Design the pinion that takes a servo's torque to the large gear of a robot's waist. The gear has 86 teeth of module 3 with a 20° pressure angle, and its axis lies 162 mm from the motor's. Measured from the motor's flange, its teeth occupy 50 to 78 mm. The motor's shaft is 35 mm across with a 10 mm key; its shoulder lies at 4 mm and its end, which has an M12 thread, at 79 mm. Torque peaks at 70 N m in both directions, at up to 2,300 rpm, in a closed and greased housing. We build 120 robots a year.

The centre distance fixes the tooth count: 2 x 162/3 - 86 = 22. At the 33 mm pitch radius, 70 N m makes 2.1 kN on the teeth, or about 80 MPa of bending over the 28 mm contact. The load reverses at every move, so the teeth are case-hardened 16MnCr5 for wear.

The toothed part is 32 mm wide and overlaps the gear by 2 mm at each end, which forgives axial errors. A 55 mm hub reaches back to the shaft's shoulder. It is smaller than the 58.5 mm root circle, so the hob can run out over it.

The whole piece is 76 mm long on 75 mm of shaft. A washer under the end screw therefore clamps the pinion and not the shaft. The keyway is broached before hardening, and the bore is ground last.

The model, in CadQuery:

```python
"""Waist pinion. z = 0 is its toothed end, 80 mm from the motor's flange; z points to the motor."""

import cadquery as cq
from math import acos, cos, radians, sin, tan

LEAD_IN = 1
SHAFT, KEY = 35, (10, 3)
MODULE = 3
PINION_TEETH = 22
BACKLASH = 0.12
PINION_L, PINION_W, PINION_HUB = 76, 32, 55


def gear_face(teeth):
    """Involute teeth of 20 degrees, one of them on the x axis."""
    pitch = MODULE * teeth / 2
    base, root, tip = pitch * cos(radians(20)), pitch - 1.25 * MODULE, pitch + MODULE
    involute = lambda r: tan(acos(base / r)) - acos(base / r)
    flank = lambda r: radians(90 / teeth) - BACKLASH / (2 * pitch) + involute(pitch) - involute(max(r, base))
    low = max(root, base)
    radii = [low + (tip - low) * i / 4 for i in range(5)]
    step = radians(360 / teeth)
    face = cq.Workplane("XY").moveTo(root * cos(flank(low)), -root * sin(flank(low)))
    for k in range(teeth):
        a = k * step
        at = lambda r, angle: (r * cos(a + angle), r * sin(a + angle))
        if low > root:
            face = face.lineTo(*at(low, -flank(low)))
        face = (
            face.spline([at(r, -flank(r)) for r in radii[1:]], includeCurrent=True)
            .threePointArc(at(tip, 0), at(tip, flank(tip)))
            .spline([at(r, flank(r)) for r in radii[-2::-1]], includeCurrent=True)
        )
        if low > root:
            face = face.lineTo(*at(root, flank(low)))
        face = face.threePointArc(at(root, step / 2), at(root, step - flank(low)))
    return face.close()


def keyway(shaft, key, length):
    """The room for a key of (width, height above the shaft) in a hub, on the +x side, from z = 0 up."""
    return cq.Workplane("XY").box(shaft / 2 + key[1] + 0.3, key[0], length, centered=(False, True, False))


pinion = (
    gear_face(PINION_TEETH)
    .extrude(PINION_W)
    .union(cq.Workplane("XY", origin=(0, 0, PINION_W)).circle(PINION_HUB / 2).extrude(PINION_L - PINION_W))
    .cut(cq.Workplane("XY").circle(SHAFT / 2).extrude(PINION_L))
    .faces(">Z")
    .edges()
    .chamfer(LEAD_IN)
    .cut(keyway(SHAFT, KEY, PINION_L))
)

result = pinion
```
